At the end of each arm of a cargo drone, two motors sit back to back, one above the tube and one below. This part joins them to the tube. Datum: tube axis where the motors' axis crosses it; x points outward.

- Tube: 80 mm outside, 2 mm wall, ends at x = 45; a 5.5 mm hole in its top at x = 0.
- Motor seats: faces at z = ±60. Each has two cheeks, 64 mm long, 14 mm deep and 40.05 mm apart, crossed by M6 bolts at x = ±22, z = ±52.
- Thrust of both motors together: 1,100 N upward. Each motor may also tilt its seat with 50 N·m.
- Motor leads pass 63 mm to each side of the tube; plugs begin at x = −67.
- The motors' axis must stay upright.
- Rain, vibration. 240 a year.

Both motors should hang on one piece, so that their axes stay in line. I mill it from 7075-T6 as a 100 mm long collar, 88 mm outside on an 80.2 mm bore.

Above and below, two lugs, each 16 mm long and 40 mm wide, fill the gap between a seat's cheeks with 0.05 mm to spare. The fit is that close so that the cross bolts clamp the lugs instead of spending their pull on bending the cheeks. The lugs stand 44 mm apart along the tube, so a 50 N·m tilt in that direction is about 1.1 kN on each. Between them the metal is cut down to 45.5 mm from the axis.

Wings 18 mm thick reach 58 mm out, inside the leads. Each is slit and drawn shut by two M5 screws. The slits stop short of the outer end, where the ring stays whole. An M5 screw in the tube's top hole sets the motors upright.

The model, in CadQuery:

```python
"""Motor mount. The tube's axis is x and the motors' axis is z."""

import math
import cadquery as cq

FIT = 0.2  # a clamp's bore over its drawn tube; the screws take it up
SLIT = 2
LEAD_IN = 0.8
CLEAR = {3: 3.4, 4: 4.5, 5: 5.5, 6: 6.6}
HEAD_SEAT = {4: 8, 5: 9.5}
TUBE_D = 80
LONG_FILLET = 10.5
SAW_D, SAW_OFF = 63, 9  # the slitting saw, and how far its centre stays off a wing
MOUNT_D, MOUNT_FROM, MOUNT_TO = 88, -55, 45
RIB_W, RIB_TOP, RIB_FLOOR, RIB_LUG = 40, 60, 45.5, 16
CROSS_X = 22
CROSS_Z = 52
CROSS_HOLE = 6.2
WING_T, WING_OUT, WING_SCREWS, WING_Y, WING_SAW = 18, 58, (-43, -5), 51, 5
WING_SAW_Y = WING_OUT + SAW_OFF


def on_circle(edge, d):
    """The corners where ribs and wings meet a ring of that diameter."""
    c = edge.Center()
    return abs(math.hypot(c.y, c.z) - d / 2) < 1e-4


def mount_section():
    return cq.Workplane("YZ", origin=(MOUNT_FROM, 0, 0))


length = MOUNT_TO - MOUNT_FROM
mount = (
    mount_section().circle(MOUNT_D / 2).extrude(length)
    .union(mount_section().rect(RIB_W, 2 * RIB_TOP).extrude(length))
    .union(mount_section().rect(2 * WING_OUT, WING_T).extrude(length))
    .edges("|X")
    .filter(lambda e: on_circle(e, MOUNT_D))
    .fillet(LONG_FILLET)
)

floor = cq.Workplane("XY", origin=(0, 0, RIB_FLOOR))
lugs = (
    cq.Workplane("XY", origin=(0, 0, RIB_FLOOR))
    .pushPoints([(-CROSS_X, 0), (CROSS_X, 0)])
    .rect(RIB_LUG, MOUNT_D)
    .extrude(RIB_TOP)
)
notches = floor.rect(4 * MOUNT_TO, MOUNT_D).extrude(RIB_TOP).cut(lugs)
mount = mount.cut(notches).cut(notches.mirror("XY"))

bore_r = (TUBE_D + FIT) / 2
bore = (
    cq.Workplane("XY")
    .polyline([
        (MOUNT_FROM, 0),
        (MOUNT_FROM, bore_r + LEAD_IN),
        (MOUNT_FROM + LEAD_IN, bore_r),
        (MOUNT_TO, bore_r),
        (MOUNT_TO, 0),
    ])
    .close()
    .revolve(360, (0, 0, 0), (1, 0, 0))
)
slits = (
    cq.Workplane("XY")
    .pushPoints([(MOUNT_FROM, -WING_SAW_Y), (MOUNT_FROM, WING_SAW_Y)])
    .slot2D(2 * (WING_SAW - MOUNT_FROM) + SAW_D, SAW_D)
    .extrude(SLIT / 2, both=True)
)
mount = mount.cut(bore).cut(slits)

wing_screws = [(x, side * WING_Y) for x in WING_SCREWS for side in (-1, 1)]
mount = (
    mount.copyWorkplane(cq.Workplane("XY", origin=(0, 0, WING_T)))
    .pushPoints(wing_screws)
    .cboreHole(CLEAR[5], HEAD_SEAT[5], WING_T / 2 + 1, WING_T)
    .copyWorkplane(cq.Workplane("XY", origin=(0, 0, WING_T)))
    .pushPoints(wing_screws)
    .hole(5, 2 * WING_T)
    .copyWorkplane(cq.Workplane("XY", origin=(0, 0, RIB_FLOOR)))
    .pushPoints([(0, 0)])
    .hole(5, 7)
    .copyWorkplane(cq.Workplane("XZ", origin=(0, -RIB_W / 2, 0)))
    .rarray(2 * CROSS_X, 2 * CROSS_Z, 2, 2)
    .hole(CROSS_HOLE, RIB_W)
)

result = mount
```
